A ring on the back of a shutter selects the kind of flash. This peg carries its motion down into the mechanism. Depths are measured from the ring's underside.

- The ring is 0.6 mm sheet steel and turns 8°; the peg stands 25.1 mm from its centre. Another ring turns 0.1 mm above it, so nothing may stand proud.
- The peg passes through fixed arc slots 1.4 mm wide.
- At one end of its travel it pushes a live contact wire, 0.5 mm thick, at a depth of 5.85 mm. It must be insulated from the wire.
- At the other end it holds back a small sprung lever, which lies between 7.85 and 9.35 mm deep.
- A turning disc lies 9.5 mm deep.
- Side loads are about 1 N. The peg must not work loose.
- Quantity: 1,000 a year.

Sheet 0.6 mm thick is too short a seat to hold a pressed or glued pin square, so the peg has a shoulder and is riveted. Its 0.8 mm shank passes through the ring and is spread into a 1.4 mm countersink, flush with the top. Stainless 304 is soft enough to rivet and doesn't rust.

The body is 1.2 mm thick, which leaves 0.1 mm on each side in the slots. The peg is 8.4 mm long, so it overlaps the lever by 0.55 mm and stays 1.1 mm off the disc. With 1 N at the tip it bends by roughly 0.01 mm.

For insulation, the last 3.5 mm is turned down to 0.77 mm. A bought PEEK tube, 1.2 mm outside and 0.8 mm inside, is glued over it and comes flush with the body. It covers the peg from 4.9 mm down, so the wire meets only plastic.

The part in FreeCAD (millimetres):

```python
"""Sync peg."""

import FreeCAD as App
import Part
from FreeCAD import Vector

THIN = 0.6
GLUE = 0.03
PEG_D = 1.2
PEG_L = 8.4
PEG_RIVET = (0.8, 1.4)
SLEEVE_BORE = 0.8
SLEEVE_L = 3.5


def half_section(*points):
    """The section of a turned piece, from (radius, height) corners."""
    corners = [Vector(x, 0, z) for x, z in points]
    return Part.Face(Part.makePolygon(corners + corners[:1]))


def rivet_end(rivet, thickness, riveted):
    """The corners of a stud's shank, before or after it is spread in its countersink."""
    r, head = rivet[0] / 2, rivet[1] / 2
    end = thickness + (head - r) ** 2 * (head + 2 * r) / (3 * r * r)
    return [(r, 0), *([(r, thickness + r - head), (head, thickness), (0, thickness)] if riveted else [(r, end), (0, end)])]


riveted = True

r, tip, step = PEG_D / 2, (SLEEVE_BORE - GLUE) / 2, SLEEVE_L - PEG_L
# riveted against its shoulder in the sync ring
peg = half_section(
    (0, -PEG_L), (tip, -PEG_L), (tip, step), (r, step), (r, 0), *rivet_end(PEG_RIVET, THIN, riveted)
).revolve(Vector(0, 0, 0), Vector(0, 0, 1), 360)

result = peg
Part.show(result)
```
